Loops of a thick lead hang behind the column of a trolley and swing into people's legs. This bar crosses behind them and keeps them in.

Datum: the column's centre line, 505 mm above the floor. Two round posts, 22 mm in diameter, stand 108 mm out from the column's back, 25 mm either side of the centre. Each has an M6 thread in its end. The loops hang between the column and your part, and reach 148 mm to each side at this height. Keep within 180 mm to each side, where feet pass.

A lead that snags can pull outward with 200 N at one end of the bar. It should survive that without a bend. It gets wiped, kicked and grabbed. One per trolley, 120 trolleys a year.

The bar has to reach past the loops, so I make it 310 mm long: 155 each way, 7 mm beyond the outermost lead.

The snag then decides section and steel together. 200 N at the tip acts 130 mm from the post's screw, which gives 26 N m at the hole, the weakest place. A bar 22 mm wide and 6.35 thick has 103 mm³ left beside a 6.6 mm hole, so it sees 251 MPa. S235 would take a permanent bend, but S355 holds with a margin of 1.4. A thicker bar in the milder steel would also do, at more weight.

The width of 22 mm matches the posts, so no edge overhangs them.

It is a flat laser-cut piece with two holes and no bends. The ends have 6 mm corner radii, and the long edges are brushed to a 0.3 mm break, because hands and the lead's jacket rub along them. Powder coating finishes it.

The part in CadQuery (millimetres):

```python
"""Cable cleat. The origin is in the middle of the face that lies on the posts, level with the brief's datum;
x runs along the bar, and z points away from the column."""

import cadquery as cq

EDGE_BREAK = 0.3
CLEARANCE = {2: 2.4, 2.5: 2.9, 3: 3.4, 4: 4.5, 5: 5.5, 6: 6.6, 8: 9, 10: 11}

CLEAT_SCREWS = (-25, 25)
BRACKET_T = 6.35
CLEAT = (310, 22)
brushed = True

cleat = cq.Workplane("XY").box(*CLEAT, BRACKET_T, centered=(True, True, False)).edges("|Z").fillet(6)
if brushed:
    cleat = cleat.faces("|Z").edges().chamfer(EDGE_BREAK)
cleat = (
    cleat.faces(">Z")
    .workplane(origin=(0, 0, BRACKET_T))
    .pushPoints([(x, 0) for x in CLEAT_SCREWS])
    .hole(CLEARANCE[6])
)

result = cleat
```
